Inside a strain wave gear, this part turns at up to 6,500 rpm and bends a thin cup 0.34 mm out and in through a flexible ball bearing. Heights are from the mounting face, positive toward the output.

- Bearing: 35.56 mm round bore, 8.13 mm wide, centred at -21.25, cage 44 mm outside, thrust both ways. Allow 0.01 mm for play in the balls and fit.
- Coupling ring: rear face at -12, two dogs 3.96 mm wide and 1.8 mm high pointing backward at 90° and 270°, radius 13.5 to 17 mm.
- Hub: 20 mm shaft through the middle. The part floats on it by 0.2 mm each way. A 28 mm washer bears from behind at -15.5.
- A fixed nose, 29.5 mm outside, reaches in from behind to -17.5. The wall behind it is at -28.7 out to 40 mm diameter, and at -26.5 beyond.
- The cup's bore is 49.06 mm.

Input torque is 1.7 N m, in grease. We need 1,200 a year.

The bearing's seat decides this part. Its lift is 0.34 + 0.01 = 0.35 mm, so the oval measures 36.26 × 34.86 mm. The mean stays at 35.56 mm, which bends the thin race and hardly stretches it. Both axes are held within 0.01 mm and gauged.

The fixed nose needs room inside, so the cam is dished: a 30.5 mm bore leaves 0.5 mm round the nose, more than the float. A web 3.5 mm thick remains at the front, with a 20.4 mm hole for the hub and two slots, 4 mm wide and 2 mm deep, for the dogs.

A shoulder in front and a circlip groove behind hold the bearing both ways. A 44 mm flange, 0.5 mm ahead of the bearing, keeps the cage in and stiffens the thin oval.

Quenched and tempered 42CrMo4 is turned first. The oval and slots are then milled.

CAD program (build123d, mm):

```python
"""Wave generator cam."""

from build123d import *

EDGE, LEAD_IN = 0.3, 0.5  # edge chamfers; step from the shoulder down to the seat as turned
ROOT_R = 0.5  # inside corners
WAVE = 0.34  # over the balls, the cam bends the rim out by this on its major axis and in on its minor axis
FLEX_Z = -21.25
FLEX_BORE = 35.56
FLEX_W = 8.13
CAM_BACK_Z, CAM_SHOULDER_Z, FLEX_BACK_Z = -27.9, FLEX_Z + FLEX_W / 2, FLEX_Z - FLEX_W / 2
CAM_SEAT_D = FLEX_BORE
CAM_LIFT = WAVE + 0.01  # takes up the play of the balls and of the race in the cup
STUB_D, STUB_GROOVE_D, STUB_GROOVE_W = 34, 33, 0.74  # for a VSM-34 ring, with three groove depths of edge
CAM_SHOULDER_D, CAM_LEAD_IN = 38, 1.3
KEEPER_D, KEEPER_GAP = 44, 0.5  # this flange keeps the cage in and stiffens the oval
DISH_BORE, WEB_T = 30.5, 3.5
FLOAT = 0.2
OLDHAM_T = 2
SLOT_W = 4
SLOT_DEPTH = 2
SLOT_PCD = 26.5
HUB_FRONT_Z = -8
HUB_FLANGE_Z = HUB_FRONT_Z - SLOT_DEPTH
CAM_FRONT_Z = HUB_FLANGE_Z - OLDHAM_T
WEB_Z = CAM_FRONT_Z - WEB_T
IN_SEAL_BORE = 20
CAM_BORE = IN_SEAL_BORE + 2 * FLOAT


def half_section(*corners):
    """Half of a turned section in XZ. A corner is (diameter, z), or (diameter, z, chamfer or fillet, its size)."""
    with BuildSketch(Plane.XZ) as section:
        with BuildLine():
            Polyline([(d / 2, z) for d, z, *_ in corners], close=True)
        make_face()
        for d, z, ease, size in sorted((c for c in corners if len(c) == 4), key=lambda c: c[3]):
            ease(section.vertices().sort_by_distance((d / 2, z, 0))[0], size)
    return section.sketch


def oval_ring(bore, d, z, lift=WAVE):
    """An oval ring of those mean diameters, with its major axis along X. Cut away, it leaves the cam's seat."""
    with BuildSketch(Plane.XY.offset(z)) as ring:
        Ellipse(d / 2 + lift, d / 2 - lift)
        Ellipse(bore / 2 + lift, bore / 2 - lift, mode=Mode.SUBTRACT)
    return ring.sketch


def coupling_slots(z, angle):
    """Two opposite slots for the Oldham ring's dogs, open outward."""
    with BuildSketch(Plane.XY.offset(z)) as slots:
        with PolarLocations(KEEPER_D / 2, 2, angle):
            SlotCenterToCenter(KEEPER_D - SLOT_PCD, SLOT_W)
    return slots.sketch


def cam_section(groove=True):
    """The cam as turned, its seat still round."""
    seat, keeper_z, groove_z = CAM_SHOULDER_D - 2 * LEAD_IN, CAM_SHOULDER_Z + KEEPER_GAP, FLEX_BACK_Z - STUB_GROOVE_W
    stub = [(STUB_D, groove_z), (STUB_GROOVE_D, groove_z), (STUB_GROOVE_D, FLEX_BACK_Z)] if groove else [(STUB_D, FLEX_BACK_Z)]
    return half_section(
        (DISH_BORE, CAM_BACK_Z, chamfer, EDGE), (STUB_D, CAM_BACK_Z, chamfer, EDGE), *stub,
        (seat, FLEX_BACK_Z, chamfer, CAM_LEAD_IN), (seat, CAM_SHOULDER_Z),
        (CAM_SHOULDER_D, CAM_SHOULDER_Z), (CAM_SHOULDER_D, keeper_z), (KEEPER_D, keeper_z, chamfer, EDGE), (KEEPER_D, CAM_FRONT_Z, chamfer, EDGE),
        (CAM_BORE, CAM_FRONT_Z, chamfer, EDGE), (CAM_BORE, WEB_Z, chamfer, EDGE), (DISH_BORE, WEB_Z, fillet, ROOT_R))


with BuildPart() as cam:
    revolve(cam_section(), Axis.Z)
    extrude(oval_ring(CAM_SEAT_D, KEEPER_D, FLEX_BACK_Z, CAM_LIFT), FLEX_W, mode=Mode.SUBTRACT)
    extrude(coupling_slots(CAM_FRONT_Z, 90), -SLOT_DEPTH, mode=Mode.SUBTRACT)

result = cam.part
```
